Filtered air in a robot cleaner must get from the dust box to the fan, and this part, closed at 68 mm height by a flat lid, leads it there. Positions are (left, rearward) from the robot's centre, heights from the floor. The box's port spans −60 to 8 across and 62 to 68 in height, in a face 56 rearward, with a 3 mm foam ring before it; the fan's 23 mm inlet looks up at (−112, 72), 49 high, under a 4.5 mm foam ring 36 mm across. Bosses for 2.2 mm screws come down to 68 at (17.5, 46), (−50, 14.5) and (−111, 97.5). A tyre occupies −107 to −123 across, up to 31 rearward at that level, the corner of the box's bay stands at (−81, 52), and the floating brush frame stops against this part at 52, with a rib 40 mm long that lies across the robot. The robot weighs 3.25 kg. Suction is 4,000 Pa; 50,000 a year.

Air must turn from a wide, flat port to a round inlet in little height. I make a shallow ABS tray, from 52 to 68 mm, with 1.7 mm walls and 14.3 mm of depth inside.

The port is a notch in the rear wall, 68 × 6 mm, open to the rim so that it needs no slide. Its 408 mm² is close to the 452 mm² of the 24 mm hole over the fan, so neither end chokes the other. The tightest place lies between them, where the tray passes between the bay's corner and the tyre: 22.5 × 14.3 mm, or 322 mm². That is a fifth less than the port, so the duct's loss must be reckoned there.

The rear face at 54 squeezes the box's foam from 3 to 2 mm. The underside at 52 squeezes the fan's from 4.5 to 3 mm, and also meets the brush frame.

In plan the tray steps round the corner of the box's bay, and its side slants past the tyre with nearly 4 mm to spare.

Suction pulls the floor in: over the widest span, 49 mm at the fan, 0.004 MPa gives 1.2 N mm per mm of width, or 2.5 MPa. The brush frame's stop loads the floor more: should the robot's whole 32 N come on the 40 mm rib, in the middle of the 36 mm span there, 0.8 N/mm gives 7.2 N mm per mm, or 15 MPa. ABS yields at about 40 MPa, so no ribs are needed.

Three ears, 2 mm thick, take the screws.

The part in build123d (millimetres):

```python
"""Duct."""

import math
from build123d import *

WALL = 2
DRAFT = 0.6
CORNER = WALL / 2
SMALL_CLEAR = 2.5
FAN_AT = (-112, 72)
DUCT_Z, DUCT_RIM, DUCT_MOUTH_Y = 52, 68, 54
DUCT_SCREWS = ((17.5, 46), (-50, 14.5), (-111, 97.5))
PORT_X, PORT_Z = (-60, 8), (62, DUCT_RIM)


def polygon(*points, r=0):
    with BuildSketch() as sketch:
        Polygon(*points, align=None)
        if r:
            fillet(sketch.vertices(), r)
    return sketch.face()


def rect(x0, x1, y0, y1, r=0):
    x0, x1, y0, y1 = *sorted((x0, x1)), *sorted((y0, y1))
    return polygon((x0, y0), (x1, y0), (x1, y1), (x0, y1), r=r)


def disc(d, at=(0, 0)):
    return Face(Wire.make_circle(d / 2, Plane((*at, 0))))


def discs(d, places):
    return [disc(d, at) for at in places]


def grown(face, grow):
    return Face(face.outer_wire().offset_2d(grow))


def prism(face, z0, z1, draft=None, on=Plane.XY):
    """The sketch, at its size at z0, extruded to z1; walls over 3 high lean in by the draft."""
    draft = DRAFT * (abs(z1 - z0) > 3) if draft is None else draft
    solid = Solid.extrude(Pos(0, 0, z0) * face, (0, 0, z1 - z0))
    if draft:
        walls = [f for f in solid.faces() if abs(f.normal_at().Z) < 0.001]
        solid = solid.draft(walls, Plane((0, 0, z0), z_dir=(0, 0, math.copysign(1, z1 - z0))), draft)
    return on.location * solid


def pad(faces, z0, z1, draft=None, on=Plane.XY, mode=Mode.ADD):
    add([prism(face, z0, z1, draft, on) for face in (faces if isinstance(faces, list) else [faces])], mode=mode)


def pocket(faces, z0, z1, draft=None, on=Plane.XY):
    pad(faces, z0, z1, draft, on, Mode.SUBTRACT)


def level_edges(shape, z):
    return shape.edges().filter_by(lambda edge: all(abs((edge @ t).Z - z) < 0.001 for t in (0, 0.5, 1)))


def basin(face, z0, z1, r=CORNER, draft=None):
    """A hollow that opens at z0; its floor at z1 meets its walls in a radius."""
    hollow = prism(face, z0, z1, draft)
    return hollow.fillet(r, level_edges(hollow, z1))


def holes(d, places, z0, z1, on=Plane.XY):
    """Cored holes with their mouths at z0; deep ones get draft."""
    pocket(discs(d, places), z0, z1, 0.55 * (abs(z1 - z0) > 3.5 * d), on)


def duct_outline(grow=0):
    face = polygon((14, DUCT_MOUTH_Y), (-66, DUCT_MOUTH_Y), (-66, 47), (-82, 47), (-82, 76), (-100, 94), (-122, 94), (-131, 84), (-131, 60), (-122, 48), (-86, 18), (-8, 18), (14, 40), r=3)
    return grown(face, grow) if grow else face


with BuildPart() as duct:
    pad(duct_outline(), DUCT_RIM, DUCT_Z)
    pad(discs(9, DUCT_SCREWS), DUCT_RIM - WALL, DUCT_RIM)
    add(basin(duct_outline(-1.7), DUCT_RIM, DUCT_Z + 1.7), mode=Mode.SUBTRACT)
    pocket(rect(*PORT_X, DUCT_MOUTH_Y - 3, DUCT_MOUTH_Y + 1), DUCT_RIM, PORT_Z[0])
    holes(24, [FAN_AT], DUCT_Z + 1.7, DUCT_Z)
    holes(SMALL_CLEAR, DUCT_SCREWS, DUCT_RIM, DUCT_RIM - WALL)

result = duct.part
```
